- Trips a roller-lever switch near the end of an axis on a CNC cutting table. At the gantry's home end its setting along the axis also squares the gantry, so it must adjust at least 3 mm each way and lock.
- Held in a 6 mm steel plate with a slot 6.6 wide. Datum: the plate's front face.
- The switch travels along the striker's axis. Its 4.8 mm roller has to be lifted 2.4 mm, to 4 mm from that axis.
- The switch must trip with the roller about 30 mm from the plate. The roller then runs on to 16 mm from it, still pressed, before a buffer stops the axis.
- A Ø15 buffer stands 17 mm to one side.
- Room behind the plate: 20 mm.
- Load: the switch lever only.
- 600 needed a year.

This is a small round pin with a ramp, a straight length and a thread, so it is turned from Ø8 bright bar. 11SMnPb30 cuts cleanly at 600 a year, and zinc plating protects it.

The free roller stands 4 − 2.4 = 1.6 mm from the axis. The nose starts at Ø2, so its tip goes under the roller with 0.6 mm to spare, then widens to Ø8 over 8 mm and lifts the lever gradually.

As set, the full diameter runs from 9 to 28 mm in front of the plate. The roller is still on it at 16 mm, so the switch cannot release before the buffer is reached.

The M6 tail is 24 mm long, including a 2 mm relief at the shoulder. Two thin nuts clamp it to the plate. From the drawn setting it can move about 4 mm in and 6 mm out.

The part in build123d (millimetres):

```python
"""Striker. Its M6 tail stands in a steel plate between two nuts, which set where the switch trips and so square the gantry.
z = 0 is the tail's end and the nose points to +z; as set, the plate's front face is at z = 15."""

from build123d import *

LEAD_IN = 0.5  # chamfer on the tail's end
STRIKER_D = 8
STRIKER_TIP = 2
STRIKER_NOSE = 8
STRIKER_L = 51
STRIKER_THREAD = 24
STRIKER_NECK, STRIKER_NECK_L = 4.6, 2  # the thread's relief


def outline(corners):
    """A flat shape through corners (x, y) or (x, y, radius)."""
    with BuildSketch() as shape:
        Polygon(*[c[:2] for c in corners], align=None)
        for x, y, radius in [c for c in corners if len(c) == 3]:
            fillet(shape.vertices().sort_by_distance((x, y, 0))[0], radius)
    return shape.sketch


def turned(profile):
    """A round body about z from its half section (r, z)."""
    with BuildPart() as body:
        with BuildSketch(Plane.XZ):
            add(outline(profile))
        revolve(axis=Axis.Z)
    return body.part


r, neck, relief = STRIKER_D / 2, STRIKER_NECK / 2, STRIKER_THREAD - STRIKER_NECK_L

result = turned([(0, 0), (6 / 2 - LEAD_IN, 0), (6 / 2, LEAD_IN), (6 / 2, relief), (neck, relief), (neck, STRIKER_THREAD), (r, STRIKER_THREAD),
               (r, STRIKER_L - STRIKER_NOSE), (STRIKER_TIP / 2, STRIKER_L), (0, STRIKER_L)])
```
